At the lower end of a walking robot's leg is a bracket with a flat underside. Something must carry a rubber bumper below it.

- Bracket: 24 mm wide, four captive M2 nuts on a 16 mm square, screws driven from below.
- Bumper: 11 mm in diameter and 8 mm high, on a steel plate with an M3 thread 5 mm deep. Its plate must sit 27 mm below the bracket, on the centre line, since the gait is worked out for that length.
- Load: 13 N upright and about 6.5 N sideways at the floor, in any direction.
- The part is at the end of the leg and is swung at every step, so it should be light.
- Bumpers wear and are replaced with a hand driver.

Dry floors indoors. The yearly number is 600, with no money for special tools.

Light and open is what this needs, so I fold a stirrup from 1 mm 5052: two flanges, two legs and a sole, in four bends. Laser and brake make all but the last bend at the sole, where the 27 mm leg already standing would strike the punch. That bend is closed by hand over a plain 8 mm steel bar in a vice, its edges rounded to 1 mm, so it still takes no special tools.

The flanges end 24 mm apart, matching the bracket. Each is flat from 6 mm off centre, so a 4 mm screw head at 8 mm ends where the bend begins. The sole is 10 mm over the legs, which leaves 6 mm flat inside for the 5.6 mm head of the bumper's M3 screw.

The sides taper from 23 mm at the flanges to 11 mm at the sole, the bumper's own diameter. Each leg has an upright slot, 12 × 4 mm. Treating the legs as plain cantilevers, 6.5 N at the floor gives about 33 MPa beside the slot, so 1 mm is enough. With the foot off its bracket, a driver reaches the bumper's screw from above.

The part in build123d (millimetres):

```python
"""Foot. A tapered stirrup: its two flanges lie under z = 0, the rubber tip is screwed to its sole."""

from build123d import *

M2_HOLE = 2.2
M3_HOLE = 3.4
SQUARE = 16  # the four M2 holes in the flanges lie on this square
BRACKET_W = 24
FOOT_SHEET, FOOT_H, FOOT_W, FOOT_TOP, FOOT_TOE = 1, 27, 10, 23, 11
FOOT_SLOT_L, FOOT_SLOT_W, FOOT_SLOT_Z = 12, 4, 12
UP = (Align.CENTER, Align.CENTER, Align.MIN)
BOTH = (1, -1)
SQUARE_HOLES = [(a * SQUARE / 2, b * SQUARE / 2) for a in BOTH for b in BOTH]


def folded(start, heading, runs, turns, thickness, radius):
    """Section of a folded strip, along its middle line: flat runs, with a bend between each two."""
    at, ahead = Vector(start), Vector(1, 0).rotate(Axis.Z, heading)
    with BuildSketch() as section:
        with BuildLine():
            for run, turn in zip(runs, (*turns, 0)):
                at = Line(at, at + ahead * run) @ 1
                if turn:
                    at = JernArc(at, ahead, radius + thickness / 2, turn) @ 1
                    ahead = ahead.rotate(Axis.Z, turn)
        trace(line_width=thickness)
    return section.sketch


FOOT_FOLD = 2 * FOOT_SHEET
FOOT_RUNS = [(BRACKET_W - FOOT_W) / 2 - FOOT_SHEET, FOOT_H - 2 * FOOT_FOLD, FOOT_W - 2 * FOOT_FOLD]
FOOT_RUNS += FOOT_RUNS[1::-1]
FOOT_TURNS = (-90, 90, 90, -90)


def square_holes(d=M2_HOLE):
    with BuildSketch() as holes:
        with Locations(*SQUARE_HOLES):
            Circle(d / 2)
    return holes.sketch


top, toe = FOOT_TOP / 2, FOOT_TOE / 2
side = [(toe, -FOOT_H), (toe, FOOT_FOLD - FOOT_H), (top, -FOOT_FOLD), (top, 0)]
with BuildPart() as part:
    with BuildSketch(Plane.YZ):
        add(folded((-BRACKET_W / 2, -FOOT_SHEET / 2), 0, FOOT_RUNS, FOOT_TURNS, FOOT_SHEET, FOOT_SHEET))
    extrude(amount=top, both=True)
    with BuildSketch(Plane.XZ):
        Polygon(*side, *[(-x, z) for x, z in side[::-1]], align=None)
        with Locations((0, -FOOT_SLOT_Z)):
            SlotOverall(FOOT_SLOT_L, FOOT_SLOT_W, rotation=90, mode=Mode.SUBTRACT)
    extrude(amount=BRACKET_W, both=True, mode=Mode.INTERSECT)
    extrude(square_holes(), amount=FOOT_SHEET, dir=(0, 0, -1), mode=Mode.SUBTRACT)
    with Locations((0, 0, -FOOT_H)):
        Cylinder(M3_HOLE / 2, FOOT_SHEET, align=UP, mode=Mode.SUBTRACT)

result = part.part
```
